A read head must stand still 1.5 mm from a moving glass scale, and this bracket holds its circuit board upright on the housing's floor. Datum: x0 is the board's back, y0 the head's centre, height from the floor.

The board is 42 x 13 x 1 mm, from y−22.5 to 19.5, with its lower edge 2.3 mm above the floor. It takes M2 screws at y±9.5, 6 mm up. The floor has M2 threads at (0, −25) and (6, 11.5) and a 2 mm pin at (2.5, 17.5).

The housing wall is at x−4. From x5.5 outward the slider sweeps past, 2.5 mm above the floor. There is no load but the board's own weight and the machine's shaking. Dry air, 300 units a year.

The head's gap depends on the board standing square, so foot and uprights are one piece, milled from aluminium bar and anodised. A bent sheet that is 1° out would move the board by 0.1 mm at screw height.

The foot is 2 mm thick and the slider passes 0.5 mm above it, so both floor screws are countersunk flush. It is 6 mm wide along the front and widens to 12 mm at the rear, only to reach the second screw and the pin. The pin's hole is 2.02 mm, a close fit, while the screws have 2.2 mm holes. The pin therefore settles the place, and the far screw, 43 mm away with 0.1 mm of play, leaves little more than 0.1° of turn.

Two pillars, 5 mm wide and 9 mm high, carry the board at its screws. They are 3 mm thick, which gives the M2 threads seven turns and leaves 1 mm to the wall. Between them the board's back stays open.

CAD program (build123d, mm):

```python
"""Encoder bracket, drawn upside down: z0 is the housing's floor, and height above it runs toward -z.

BRACKET_SCREWS and BRACKET_PIN count from the housing's corner; FOOT_HOLES brings them to the brief's x0 and y0.
"""

from build123d import *

THICK = 20
AXIS_Z = THICK / 2
FLOOR_Z = 17
M2_CLEAR = 2.2
M2_SUNK_HEAD = 3.8
HEAD_RIM = 0.3
M2_SINK = M2_SUNK_HEAD + 2 * HEAD_RIM  # countersink ISO 15065
BRACKET_SCREWS, BRACKET_PIN, BRACKET_PIN_PLAY = [(6, 17.5), (12, 54)], (8.5, 60), 0.02
ENCODER_X, HEAD_Y = 6, 42.5
ENCODER_BOARD_HOLES = [(-9.5, 1), (9.5, 1)]
FOOT_T, PILLAR_T, PILLAR_W, PILLAR_H = 2, 3, 5, 9
FOOT_OUTLINE = [(-PILLAR_T, -28), (3, -28), (3, 1.5, 3.2), (9, 7.5), (9, 20.5), (-PILLAR_T, 20.5)]
X = Vector(1, 0, 0)
Z = Vector(0, 0, 1)
ON_FOOT = (Align.CENTER, Align.CENTER, Align.MIN)


def facing(points, way):
    return Locations(*[Plane(p, z_dir=way).location for p in points])


def at_height(spots, z):
    return [(x, y, z) for x, y in spots]


def drill(points, way, d, depth):
    with facing(points, way):
        Cylinder(d / 2, depth, align=ON_FOOT, mode=Mode.SUBTRACT)


def sink(points, way, d):
    """A 90 degree countersink or lead-in, d across at the face."""
    with facing(points, way):
        Cone(d / 2, 0.5, d / 2 - 0.5, align=ON_FOOT, mode=Mode.SUBTRACT)


def outline(corners, plane=Plane.XY):
    """A sketch through corners (x, y) or (x, y, radius)."""
    with BuildSketch(plane) as s:
        with BuildLine():
            Polyline(*[c[:2] for c in corners], close=True)
        make_face()
        for x, y, r in (c for c in corners if len(c) > 2):
            fillet(s.vertices().sort_by_distance((x, y, 0))[0], r)
    return s.sketch


def prism(corners, z0, z1, mode=Mode.ADD):
    extrude(outline(corners, Plane.XY.offset(z0)), z1 - z0, dir=Z, mode=mode)


def rectangle(x, y, r=None):
    return [(a, b, r) if r else (a, b) for a, b in ((x[0], y[0]), (x[1], y[0]), (x[1], y[1]), (x[0], y[1]))]


PILLARS = [rectangle((-PILLAR_T, 0), (y - PILLAR_W / 2, y + PILLAR_W / 2)) for y, _ in ENCODER_BOARD_HOLES]
PILLAR_THREADS = [(0, y, AXIS_Z + z - FLOOR_Z) for y, z in ENCODER_BOARD_HOLES]
FOOT_HOLES = [(x - ENCODER_X, y - HEAD_Y) for x, y in (*BRACKET_SCREWS, BRACKET_PIN)]

with BuildPart() as p:
    prism(FOOT_OUTLINE, -FOOT_T, 0)
    for pillar in PILLARS:
        prism(pillar, -PILLAR_H, -FOOT_T)
    drill(PILLAR_THREADS, -X, 2, PILLAR_T)
    drill(at_height(FOOT_HOLES[:2], -FOOT_T), Z, M2_CLEAR, FOOT_T)
    sink(at_height(FOOT_HOLES[:2], -FOOT_T), Z, M2_SINK)
    drill(at_height(FOOT_HOLES[2:], -FOOT_T), Z, 2 + BRACKET_PIN_PLAY, FOOT_T)

result = p.part
```
